- The part joins a pallet gripper's head to the shaft that turns it.
- Datum: the front face of the shaft's front bearing, on the axis. The bearing's inner ring has a 35 mm bore and must be held against the shaft's shoulder.
- Shaft: 34.97 mm in diameter, ends 49 ahead, with an M12 thread in its end and a round-ended 10 x 8 key, 32 long, sunk 5 deep.
- Head: its rear wall is an 8 mm steel plate, from 10 to 18 ahead.
- Bearing cover: the opening is 64 mm wide.
- A valve block on the wall's front begins 51 above the axis.
- Torque 76 N m; bending 260 N m, and twice that in a proof test.
- The head must come off for service.
- Production: 40 a year, indoors.

Bending matters more than torque here, so the hub spreads it over a wide flange. The flange is 86 mm in diameter and 12 thick, with six 9 mm holes on a 70 mm circle for M8 screws into the wall. At 260 N m the most loaded screw sees about 2 x 260 / (6 x 0.035) = 2.5 kN. The flange's edge stays 8 mm below the valve block.

A 45.96 mm nose centres the wall and runs on to the bearing, where it presses on the inner ring. The hub is 50 mm long and the shaft reaches only 49, so a screw and washer on the end clamp hub, ring and shoulder together.

The keyway runs right through, so it can be broached. The key's side carries 4.3 kN at about 66 MPa. I turn the hub from 42CrMo4 bar.

The part in build123d (millimetres):

```python
"""Hub. The shaft's axis is z, the front is toward -z and up is +x; the bearing's front face lies at z = -35."""

import math
from build123d import *

def polar(radius, angle):
    return (radius * math.cos(math.radians(angle)), radius * math.sin(math.radians(angle)))


CLEAR = {3: 3.4, 4: 4.5, 5: 5.5, 6: 6.6, 8: 9, 12: 13.5}
LEAD_IN = 0.5
FRONT_CHEEK_X = -35
FRONT_BEARING = (35, 72, 17)
KEY = (32, 10, 8)
KEY_PROUD = 3.3
HUB_NOSE, HUB_FLANGE, HUB_BODY, HUB_END = 45.96, (86, 12), 52, -85  # 0.04 of play in the head's wall
HUB_SCREWS = [polar(35, angle) for angle in range(30, 360, 60)]
HEAD_REAR = -45
HEAD_T = 8
HEAD_INSIDE = HEAD_REAR - HEAD_T


def half_section(profile):
    """A turned piece's outline (radius, z), ready to revolve about z."""
    with BuildSketch(Plane.XZ) as shape:
        with BuildLine():
            Polyline(*profile, close=True)
        make_face()
    return shape.sketch


def turned(steps, lead=LEAD_IN):
    """The outline of a shaft from its steps (diameter, from, to), with a lead-in at both ends."""
    line = [corner for d, z0, z1 in steps for corner in ((d / 2, z0), (d / 2, z1))]
    (r0, z0), (r1, z1) = line[0], line[-1]
    return [(0, z0), (r0 - lead, z0), (r0, z0 + lead), *line[1:-1], (r1, z1 - lead), (r1 - lead, z1), (0, z1)]


def lead_in_bore(part, diameter):
    """The mouths of a through bore about z."""
    rims = part.edges().filter_by(GeomType.CIRCLE).filter_by(lambda e: abs(e.radius - diameter / 2) < 0.001 and e.arc_center.X ** 2 + e.arc_center.Y ** 2 < 0.001)
    return rims.group_by(Axis.Z)[0] + rims.group_by(Axis.Z)[-1]


HUB_STEPS = [(HUB_BODY, HUB_END, HEAD_INSIDE - HUB_FLANGE[1]), (HUB_FLANGE[0], HEAD_INSIDE - HUB_FLANGE[1], HEAD_INSIDE), (HUB_NOSE, HEAD_INSIDE, FRONT_CHEEK_X)]

with BuildPart() as hub:
    revolve(half_section(turned(HUB_STEPS)), axis=Axis.Z)
    Hole(FRONT_BEARING[0] / 2)
    chamfer(lead_in_bore(hub, FRONT_BEARING[0]), LEAD_IN)
    with Locations((0, 0, HUB_END)):
        Box(FRONT_BEARING[0] / 2 + KEY_PROUD, KEY[1], FRONT_CHEEK_X - HUB_END, align=(Align.MIN, Align.CENTER, Align.MIN), mode=Mode.SUBTRACT)
    with Locations(*HUB_SCREWS):
        Hole(CLEAR[8] / 2)

result = hub.part
```
